The lower end of a prosthetic foot's shock unit needs a closure that also carries its spring. Heights in mm count upward from the barrel's mouth.

The barrel has a smooth 32 bore up to 5, then an M30 × 1 thread up to 20. A loose washer, 28.8 outside and 22.5 inside, lies with its underside at 22.2 and must not drop. The spring stands on an acetal piston of 17.5 diameter, whose foot belongs on the axis at 2.7. It presses with up to 1.8 kN. At full stroke the hollow shaft comes down round the piston to a height of 4, with a retaining ring of 24.8 diameter on it.

Grease must stay in and water out. A technician opens it from below, where another part leaves 29 free, so nothing may project from the mouth. Yearly need: 1,500.

All the interfaces are round, so the plug is turned from 7075 bar, threaded and anodised.

It is a cup 22 mm tall. Its rim ends 0.2 mm under the loose washer, which keeps the washer in place without clamping it. The 26 mm bore lets the 24.8 mm retaining ring come down inside, and the floor at 3.5 mm stays 0.5 mm clear of the shaft at full stroke.

A recess 17.75 mm across and 0.8 mm deep centres the piston at its height of 2.7 mm.

The head is 31.8 mm across, with a groove 29.6 mm in diameter for a 1.5 mm O-ring. That leaves 1.2 mm in the 32 mm bore, a squeeze of one fifth. Above it are 11 mm of M30 × 1 thread.

For opening, two blind holes of 3 mm, 22 mm apart, take a face pin spanner. They are 2 mm deep, so the floor stays closed and nothing projects.

CAD program (OpenSCAD, mm):

```openscad
// Plug.

$fn = 96;

BARREL_Z = 92;
SHAFT_END_Z = 111;
CLIP_MARGIN = 2;
CLIP_T = 1.2;
CLIP_Z = SHAFT_END_Z + CLIP_MARGIN;
STOP_Z = CLIP_Z + CLIP_T;
PLUG_THREAD = 30;
PLUG_THREAD_L = 11;
SEAL_D = 32;
SEAL_L = 5;
PLUG_BORE = 26;
PLUG_FLOOR = 3.5;
PLUG_PLAY = 0.2;
PLUG_L = STOP_Z - PLUG_PLAY - BARREL_Z;
RELIEF_D = 28.4;
RELIEF_W = 2;
// for a face pin spanner
PEG_D = 3;
PEG_SPAN = 22;
PEG_DEPTH = 2;
GROOVE_D = 29.6;
GROOVE_W = 2;
PISTON_SEAT_D = 17.75;
PISTON_SEAT_FLOOR = 2.7;

head_r = (SEAL_D - PLUG_PLAY) / 2;
thread_r = PLUG_THREAD / 2;
nose_r = RELIEF_D / 2;
groove_z = (SEAL_L - GROOVE_W) / 2;
thread_z = SEAL_L + RELIEF_W;
eps = 0.01;

module profile() {
    polygon([
        [0, 0],
        [head_r, 0],
        [head_r, groove_z],
        [GROOVE_D / 2, groove_z],
        [GROOVE_D / 2, groove_z + GROOVE_W],
        [head_r, groove_z + GROOVE_W],
        [head_r, SEAL_L],
        [nose_r, SEAL_L],
        [nose_r, thread_z],
        [thread_r, thread_z],
        [thread_r, thread_z + PLUG_THREAD_L - (thread_r - nose_r)],
        [nose_r, thread_z + PLUG_THREAD_L],
        [nose_r, PLUG_L],
        [PLUG_BORE / 2, PLUG_L],
        [PLUG_BORE / 2, PLUG_FLOOR],
        [PISTON_SEAT_D / 2, PLUG_FLOOR],
        [PISTON_SEAT_D / 2, PISTON_SEAT_FLOOR],
        [0, PISTON_SEAT_FLOOR]
    ]);
}

module plug() {
    difference() {
        rotate_extrude() profile();
        for (x = [-PEG_SPAN / 2, PEG_SPAN / 2])
            translate([x, 0, -eps])
                cylinder(d = PEG_D, h = PEG_DEPTH + eps);
    }
}

plug();
```
